The right side of a robot's wrist is open for assembly. Your part closes it and also carries one end of the tilting body inside.

Depths count inward from the housing's round side face, 122 mm across. The housing has a 102 H7 bore and eight M4 threads on a 111 mm circle, the first at 22.5°. On the bore's axis sits a tapered roller bearing, 20 × 37 × 12, from 16 to 28 mm deep; its inner ring stands still on your part. A 1 mm shim of 20 × 25 goes in front of it and sets the preload. A gear turns around this place: its back is at 10 mm, and its bore is 33 mm.

The bearing takes up to 4 kN radially. The wrist is full of oil, which is filled through an M10×1 plug here. It gets hosed. Yearly need: 1,500.

Lid and bearing pin share one axis, so I turn both from one piece of 6061-T6. That holds them true to each other and keeps weight off the end of the arm.

The disc is 121 mm across and 8 mm thick, with the M4 heads sunk flush. A spigot 0.04 mm under the 102 mm bore centres it. It ends 7 mm deep, 3 mm short of the turning gear. An O-ring groove in the spigot keeps the oil in.

From there the middle steps down. A 28 mm boss passes the gear's 33 mm bore. A 25 mm shoulder ends at 15 mm and backs the shim without reaching the bearing's cage. The 20 mm journal runs on to 28 mm. At 4 kN, 7 mm from the shoulder, it bends with 28 Nm; over 785 mm³ that is 36 MPa.

The plug's thread goes right through disc and spigot, 15 mm in all. Paint covers the outside.

CAD program (build123d, mm):

```python
"""Wrist cover."""

import math
from typing import NamedTuple
from build123d import *

WAYS = {"+X": (1, 0, 0), "-X": (-1, 0, 0), "+Y": (0, 1, 0), "-Y": (0, -1, 0), "+Z": (0, 0, 1), "-Z": (0, 0, -1)}
PITCH = {3: 0.5, 4: 0.7, 5: 0.8, 6: 1, 8: 1.25, 10: 1.5, 12: 1.75, 14: 1.5, 16: 2, 25: 1.5, 32: 1.5}
CENTRE = [(0, 0)]


def polar(radius, angle, centre=(0, 0)):
    return centre[0] + radius * math.cos(math.radians(angle)), centre[1] + radius * math.sin(math.radians(angle))


def bolt_circle(d, count, start=0, centre=(0, 0)):
    return [polar(d / 2, start + 360 * k / count, centre) for k in range(count)]


def grid(width, height, centre=(0, 0)):
    return [(centre[0] + u * width / 2, centre[1] + v * height / 2) for u, v in ((1, 1), (-1, 1), (-1, -1), (1, -1))]


def point(face, at, spot=(0, 0)):
    """A point at a height along the face's axis; spot gives the other two coordinates, in the order x, y, z."""
    k = "XYZ".index(face[-1])
    return Vector(*spot[:k], at, *spot[k:])


def seat(face, at, spot=(0, 0)):
    """The place of a piece whose z axis points the way of the face."""
    return Plane(point(face, at, spot), x_dir=(0, 1, 0) if face[1] == "X" else (1, 0, 0), z_dir=WAYS[face]).location


def rounded(corners, radius=0):
    """An outline is a belt round circles (u, v, r), anticlockwise, r negative in a hollow. This gives it from corners (u, v) or (u, v, r)."""
    circles = []
    for before, here, after in zip(corners[-1:] + corners[:-1], corners, corners[1:] + corners[:1]):
        r, corner = here[2] if len(here) > 2 else radius, Vector(here[:2])
        a, b = (Vector(before[:2]) - corner).normalized(), (Vector(after[:2]) - corner).normalized()
        centre = corner + (a + b) * (r / abs(a.cross(b).Z) if r else 0)
        circles.append((centre.X, centre.Y, math.copysign(r, b.cross(a).Z)))
    return circles


def oblong(width, height, radius, centre=(0, 0)):
    return rounded(grid(width, height, centre), radius)


def belt(circles):
    """For each circle of an outline: where the belt meets it, the middle of its arc, and where it leaves."""
    normals = [math.degrees(math.atan2(b[1] - a[1], b[0] - a[0]) - math.acos((a[2] - b[2]) / math.dist(a[:2], b[:2]))) for a, b in zip(circles, circles[1:] + circles[:1])]
    arcs = []
    for (u, v, r), start, end in zip(circles, normals[-1:] + normals[:-1], normals):
        sweep = (end - start) % 360 if r > 0 else -((start - end) % 360)
        arcs.append([polar(r, start + sweep * share, (u, v)) for share in (0, 0.5, 1)])
    return arcs


def steps(start, *lengths):
    """A turned contour (d, z) from its start and each step's diameter and end."""
    ends = [start, *(z for _, z in lengths)]
    return [(d, z) for (d, end), begin in zip(lengths, ends) for z in (begin, end)]


class Holes(NamedTuple):
    """Like holes in one face. kind: drill (through), blind, tap (blind), nut (tapped through), sunk (for a countersunk screw), ream, fit (a bored seat) or room (milled)."""
    face: str
    at: float
    spots: list
    d: float
    depth: float
    kind: str = "drill"
    fine: float = 0
    cone: float = 140

    @property
    def pitch(self):
        return self.fine or PITCH[self.d]

    @property
    def drill_d(self):
        return self.d - self.pitch if self.kind in ("tap", "nut") else self.d + {"ream": -0.2, "sunk": 0.5}.get(self.kind, 0)

    @property
    def drill_depth(self):
        return self.depth + (3 * self.pitch if self.kind == "tap" else self.kind == "ream")

    def places(self, lift=0):
        return [seat(self.face, self.at, spot) * Pos(0, 0, lift) for spot in self.spots]


class Pocket(NamedTuple):
    face: str
    at: float
    circles: list
    depth: float


class Groove(NamedTuple):
    """The groove in a spigot along z for an O-ring, which the bore squeezes by a fifth."""
    bore: float
    cord: float
    at: float

    @property
    def floor(self):
        return round(self.bore - 1.6 * self.cord, 1)

    @property
    def width(self):
        return 1.4 * self.cord

    @property
    def ring(self):
        return math.floor(self.floor), self.cord


class Neck(NamedTuple):
    """The relief behind a spline, into which the hob runs out."""
    bore: float
    floor: float
    width: float
    at: float


class Round(NamedTuple):
    """A turned piece: its outer and inner contours (d, z), z rising, and the chamfer on their square corners."""
    outer: list
    inner: list = []
    edge: float = 0.5

    def contour(self, inside=False):
        line, sign = (self.inner, -1) if inside else (self.outer, 1)
        if not line:
            return []
        padded, out = [(line[0][0] - sign * 9, line[0][1]), *line, (line[-1][0] - sign * 9, line[-1][1])], []
        for (d0, z0), (d, z), (d1, z1) in zip(padded, padded[1:], padded[2:]):
            if z0 == z and d1 == d and sign * (d - d0) > 3 * self.edge:
                out += [(d - 2 * sign * self.edge, z), (d, z + self.edge)]
            elif z1 == z and d0 == d and sign * (d - d1) > 3 * self.edge:
                out += [(d, z - self.edge), (d - 2 * sign * self.edge, z)]
            else:
                out.append((d, z))
        return out


SLIP = 0.04
SHIM = 1
WRIST_COVER_R = 61
WRIST_COVER_Y = -62
THRUST_RACE = (50, 70, 1)
TILT_SEAL_AT = 23
THRUST_SEAT = 55.5
AXLE_SEAT = 58
WRIST_BORES = [Holes("-Y", start, CENTRE, d, end - start, kind) for start, end, d, kind in
               ((WRIST_COVER_Y, -TILT_SEAL_AT, 102, "fit"), (-TILT_SEAL_AT, 27, 100, "fit"), (27, 30, 94, "room"), (30, 52.5, 83, "room"), (52.5, THRUST_SEAT, THRUST_RACE[1] + 0.5, "room"), (THRUST_SEAT, AXLE_SEAT, 38, "room"))]
WRIST_COVER_TAPS = Holes("-Y", WRIST_COVER_Y, bolt_circle(111, 8, 22.5), 4, 10, "tap")
WRIST_COVER = Round(steps(-8, (2 * WRIST_COVER_R - 1, 0), (WRIST_BORES[0].d - SLIP, 7), (28, 12), (25, 16 - SHIM), (20, 28)), edge=0.8)
WRIST_COVER_GROOVE = Groove(WRIST_BORES[0].d, 2, 3.2)
WRIST_OIL_TAP = Holes("-Z", -8, [(-34, 0)], 10, 15, "nut", 1)
WRIST_COVER_SEATS = Holes("-Z", -8, WRIST_COVER_TAPS.spots, 7.5, 4, "room")
WRIST_COVER_HOLES = Holes("-Z", -4, WRIST_COVER_TAPS.spots, 4.5, 4)


def outline(face, at, circles):
    """The sketch of an outline, at a height along the face's axis and looking its way."""
    if len(circles) == 1:
        return Face(Wire.make_circle(circles[0][2], Plane(seat(face, at, circles[0][:2]))))
    arcs, edges = [[point(face, at, p) for p in arc] for arc in belt(circles)], []
    for arc, following, circle in zip(arcs, arcs[1:] + arcs[:1], circles):
        edges += [Edge.make_three_point_arc(*arc)] if circle[2] else []
        edges.append(Edge.make_line(arc[2], following[0]))
    sketch = Face(Wire(edges))
    return sketch if sketch.normal_at().dot(Vector(WAYS[face])) > 0 else -sketch


def cut(*features):
    """Takes holes, pockets and grooves out of the piece that is being built."""
    for f in features:
        if isinstance(f, (Groove, Neck)):
            revolve(outline("+Y", 0, oblong(f.bore - f.floor, f.width, 0, (f.bore / 2, f.at))), Axis.Z, mode=Mode.SUBTRACT)
            continue
        if isinstance(f, Pocket):
            extrude(outline(f.face, f.at, f.circles), -f.depth, mode=Mode.SUBTRACT)
            continue
        r, lead = (f.drill_d / 2, 1.12 * f.d - f.drill_d / 2) if f.kind == "sunk" else (f.d / 2, 0.5 * (f.kind == "fit"))
        section = [(0, 0), (r + lead, 0), *[(r, -lead)] * bool(lead), (r, -f.depth)]
        if f.kind in ("tap", "ream"):
            section += [(f.drill_d / 2, -f.depth), (f.drill_d / 2, -f.drill_depth)]
        tip = f.drill_d / 2 * math.tan(math.radians(90 - f.cone / 2)) * (f.kind in ("tap", "ream", "blind"))
        hole = Solid.revolve(Face(Wire.make_polygon([(u, 0, z) for u, z in [*section, (0, -f.drill_depth - tip)]])), 360, Axis.Z)
        add([hole.moved(place) for place in f.places()], mode=Mode.SUBTRACT)


def half_section(piece):
    """The sketch that is revolved into a turned piece."""
    outer = piece.contour()
    inner = piece.contour(inside=True) or [(0, outer[0][1]), (0, outer[-1][1])]
    return Face(Wire.make_polygon([(d / 2, 0, z) for d, z in outer + inner[::-1]]))


def turned(sizes, *features):
    with BuildPart() as part:
        revolve(half_section(sizes), Axis.Z)
        cut(*features)
    return part.part


def lift(z):
    return Pos(0, 0, z)


result = turned(WRIST_COVER, WRIST_COVER_GROOVE, WRIST_COVER_SEATS, WRIST_COVER_HOLES, WRIST_OIL_TAP)
```
